- Joins a ball nut to the hollow rod of an electric actuator, inside a greased tube of 112 mm bore.
- Datum: the upper face of the nut's flange, z upward.
- Nut: 75 mm collar standing 8 mm up; 110 mm flange with flats 85 mm apart at 90° and 270°. Eight M10 screws on 93 mm, at ±15°, ±45° and opposite, reach 19 mm above the datum.
- A 50 mm screw passes through the middle.
- A 4 mm grease pipe enters the nut at 30 mm radius, at 90°.
- Rod: 80 mm outside, female M70 × 2 thread 38 mm deep.
- A plastic guide ring needs a seat of 107 mm diameter and 18 mm height, open towards the nut.
- A 100 mm buffer sleeve stands on top, round the rod.
- Air in the rod's bore must escape below.
- Loads: 45 kN both ways in work; at the end stops 115 kN pull and 145 kN push.
- 72 a year.

The end stops set the strength, not normal work. I turn the piston from C45 as one piece: a 22 mm plate with a 30 mm threaded spigot for the rod.

The weakest ring is the thread relief, 67 mm outside and 52 mm inside. Less the grease hole it has 1389 mm², so 115 kN gives 83 MPa. Push doesn't load the thread, because the rod's end stands on the plate. The 52 mm bore clears the screw by 1 mm all round.

Eight M10 threads run through the plate. Its 22 mm leave the screw ends 3 mm short of the buffer. The collar recess is 8.5 mm deep, so the nut seats on its flange.

The guide ring's seat ends at a 110 mm shoulder, which stays 1 mm off the tube. For the air, an 8 mm cross hole leads from the bore to a 6 mm hole that comes out beside a flat of the nut's flange.

The model, in build123d:

```python
"""Piston."""

import math
from build123d import *

LOW = (Align.CENTER, Align.CENTER, Align.MIN)


def sin(angle):
    return math.sin(math.radians(angle))


def cos(angle):
    return math.cos(math.radians(angle))


def on_circle(d, angles, centre=(0, 0)):
    return [(centre[0] + d / 2 * cos(a), centre[1] + d / 2 * sin(a)) for a in angles]


def radial(d, angle, z):
    """A place on a round of diameter d, its z pointing outward."""
    return Plane((d / 2 * cos(angle), d / 2 * sin(angle), z), x_dir=(0, 0, 1), z_dir=(cos(angle), sin(angle), 0)).location


def half_section(outside, inside=()):
    """The sketch that is revolved: outside and inside are (diameter, z), both from the bottom up."""
    inside = inside or [(0, outside[0][1]), (0, outside[-1][1])]
    with BuildSketch(Plane.XZ) as section:
        Polygon(*[(d / 2, z) for d, z in [*outside, *reversed(inside)]], align=None)
    return section.sketch


def shaft(d, low, high, edge=0.5):
    return [(d - 2 * edge, low), (d, low + edge), (d, high - edge), (d - 2 * edge, high)]


def bore(d, low, high, edge=0.5):
    return [(d + 2 * edge, low), (d, low + edge), (d, high - edge), (d + 2 * edge, high)]


NUT_D = 75
NUT_COLLAR = 8
NUT_ANGLES = [a + half for half in (0, 180) for a in (-45, -15, 15, 45)]  # DIN 69051 hole pattern 2
NUT_SCREWS = on_circle(93, NUT_ANGLES)
ROD_THREAD_D = 70
RELIEF = 5
PISTON_D = 110
PISTON_H = 22
PISTON_SPIGOT = 30
PISTON_BORE = 52
RING_SEAT = 107
RING_H = 18
PISTON_VENT_D, PISTON_VENT_R, PISTON_VENT_Z = 8, 47.5, 13.5  # from the rod's bore down past a flat of the nut's flange
PIPE_D = 4
PIPE_R = 30
PISTON_TOP = PISTON_H + PISTON_SPIGOT
PISTON = ([*shaft(RING_SEAT, 0, 0)[:2], (RING_SEAT, RING_H), (PISTON_D, RING_H), *shaft(PISTON_D, 0, PISTON_H)[2:], (ROD_THREAD_D - 3, PISTON_H), (ROD_THREAD_D - 3, PISTON_H + RELIEF),
           (ROD_THREAD_D, PISTON_H + RELIEF), *shaft(ROD_THREAD_D, 0, PISTON_TOP, 1.5)[2:]],
          [*bore(NUT_D, 0, 0)[:2], (NUT_D, NUT_COLLAR + 0.5), (PISTON_BORE, NUT_COLLAR + 0.5), *bore(PISTON_BORE, 0, PISTON_TOP)[2:]])

with BuildPart() as piston:
    revolve(half_section(*PISTON), Axis.Z)
    with Locations(*NUT_SCREWS):
        Hole(10 / 2)
    with Locations((0, PIPE_R)):
        Hole((PIPE_D + 0.1) / 2)
    with Locations(radial(RING_SEAT, 270, PISTON_VENT_Z)):
        Hole(PISTON_VENT_D / 2, RING_SEAT / 2)
    with Locations((0, -PISTON_VENT_R, 0)):
        Cylinder(PISTON_VENT_D / 2 - 1, PISTON_VENT_Z, align=LOW, mode=Mode.SUBTRACT)

result = piston.part
```
